Please design the handle by which helpers push a 110 kg therapy frame and lift its rear end over door sills. There is one on each side, so 500 a year.

It joins the rear face of a steel column. That face is 38.1 wide with R4 edges, and is flat from the base up to 976 above the floor. Measure sideways from the face's middle: a drive plate lies 19 inboard and runs 55 behind the face; further back, the housing's wall lies 47 inboard. Keep within 150 behind the column.

Lifting puts up to 300 N on each handle, upward or rearward. A bare hand must fit all round the grip, and it is wiped with disinfectant.

A hand wants a round bar with room behind it, so this is a plain U of 22.2 mm tube, 2 mm wall, in S235. It is bent in one piece, with nothing to trap dirt.

The legs are 142 apart, which leaves 120 clear between them for a hand. The grip's centre line is 100 behind the column. There the housing has stepped in, and 36 mm stays free beside the bar for the fingers.

If one leg took the whole 300 N at 100 mm, it would see 30 N m on 590 mm³, or 51 MPa. The bends have a centre-line radius of 45, twice the tube's diameter.

Both ends are cut square and butt on the column. At the upper one the column's corner already curves away, by up to 2 mm, and the weld has to fill that. The flat part of that face is 30 wide, so about 4 mm is left on each side of the tube for a weld.

The part in FreeCAD (millimetres):

```python
"""Side handle. The column's rear face lies at X = -160, with its middle at Y = 0; +X points forward, and Z = 0 is the floor."""

from math import cos, radians, sin

import FreeCAD as App
import Part
from FreeCAD import Vector

COLUMN_L = 320
POST_FACE = COLUMN_L / 2
HANDLE_D, HANDLE_WALL, HANDLE_R = 22.225, 2, 45
HANDLE_X, HANDLE_LOW, HANDLE_HIGH = -260, 839, 981


def polar(a, length, angle):
    return a + Vector(length * cos(radians(angle)), 0, length * sin(radians(angle)))


def bend(centre, start, end):
    """A bend of the handle in the XZ plane, between two angles."""
    points = [polar(centre, HANDLE_R, angle) for angle in (start, (start + end) / 2, end)]
    return Part.Arc(*points).toShape()


def rod(path, start, heading, radius):
    profile = Part.Wire([Part.makeCircle(radius, start, heading)])
    return path.makePipeShell([profile], True, False)


BEND_X = HANDLE_X + HANDLE_R
low_start = Vector(-POST_FACE, 0, HANDLE_LOW)
low_centre = Vector(BEND_X, 0, HANDLE_LOW + HANDLE_R)
high_centre = Vector(BEND_X, 0, HANDLE_HIGH - HANDLE_R)

path = Part.Wire([
    Part.makeLine(low_start, Vector(BEND_X, 0, HANDLE_LOW)),
    bend(low_centre, 270, 180),
    Part.makeLine(Vector(HANDLE_X, 0, HANDLE_LOW + HANDLE_R), Vector(HANDLE_X, 0, HANDLE_HIGH - HANDLE_R)),
    bend(high_centre, 180, 90),
    Part.makeLine(Vector(BEND_X, 0, HANDLE_HIGH), Vector(-POST_FACE, 0, HANDLE_HIGH)),
])

outside = rod(path, low_start, Vector(-1, 0, 0), HANDLE_D / 2)
bore = rod(path, low_start, Vector(-1, 0, 0), HANDLE_D / 2 - HANDLE_WALL)
handle = outside.cut(bore)

result = handle
Part.show(result)
```
